- One of four posts that hold a sheet-metal motor cover behind a robot's upright plate. Datum: the plate's back face.
- Plate: an M6 screw comes through it on the post's axis and enters up to 11 mm.
- Back panel: 360 mm behind the plate, held by an M6 on the same axis, up to 13 mm in.
- Side sheet: M5 screws at 55 and 305 mm.
- Top sheet: M5 screws at 35 and 325 mm.
- The axis lies 15 mm inside the plate's edges.
- Together the four carry about 4 kg of cover, fans and sockets, overhanging.
- Any post should fit any corner. 480 a year.

All four corners need the same spacing, but their sheets lie on different sides. A square bar tapped right through in both directions serves every corner, so there is one part and no left or right.

I take 16 mm drawn 6061-T6 bar, mill it to 360 mm and anodise it. Its flat sides seat the sheets without brackets, and its 8 mm half-width stays inside the plate's edge.

The load is slight. A quarter of 4 kg is 10 N; at the far end that bends the post with 10 × 325 = 3,250 N mm at the M5 hole nearest the plate, about 7 MPa, and it sags about 0.4 mm.

Both ends have M6 threads 15 mm deep, more than either screw enters. The M5 holes at 55 and 305 mm run one way and those at 35 and 325 mm the other, so they never meet.

The part in CadQuery (millimetres):

```python
"""Cover pillar. Origin in its middle; tapped through both ways, so that it fits any corner."""

import cadquery as cq

PITCH = {3: 0.5, 4: 0.7, 5: 0.8, 6: 1, 8: 1.25, 12: 1.75}
PILLAR_W, PILLAR_L, PILLAR_THREAD = 16, 360, 15
TRAY_SCREWS, LID_SCREWS = (55, 305), (35, 325)  # behind the plate


def tapped(body, face, size, depth):
    """A blind thread, with three pitches of core hole under it."""
    core = round(size - PITCH[size], 1)
    return (
        body.faces(face)
        .workplane(origin=(0, 0, 0))
        .cboreHole(core, size, depth, depth + 3 * PITCH[size])
    )


half = PILLAR_L / 2
pillar = cq.Workplane("XY").box(PILLAR_W, PILLAR_W, PILLAR_L)
for end in (">Z", "<Z"):
    pillar = tapped(pillar, end, 6, PILLAR_THREAD)
for side, screws in ((">X", TRAY_SCREWS), (">Y", LID_SCREWS)):
    pillar = (
        pillar.faces(side)
        .workplane(origin=(0, 0, 0))
        .pushPoints([(0, z - half) for z in screws])
        .hole(5)  # M5
    )

result = pillar
```
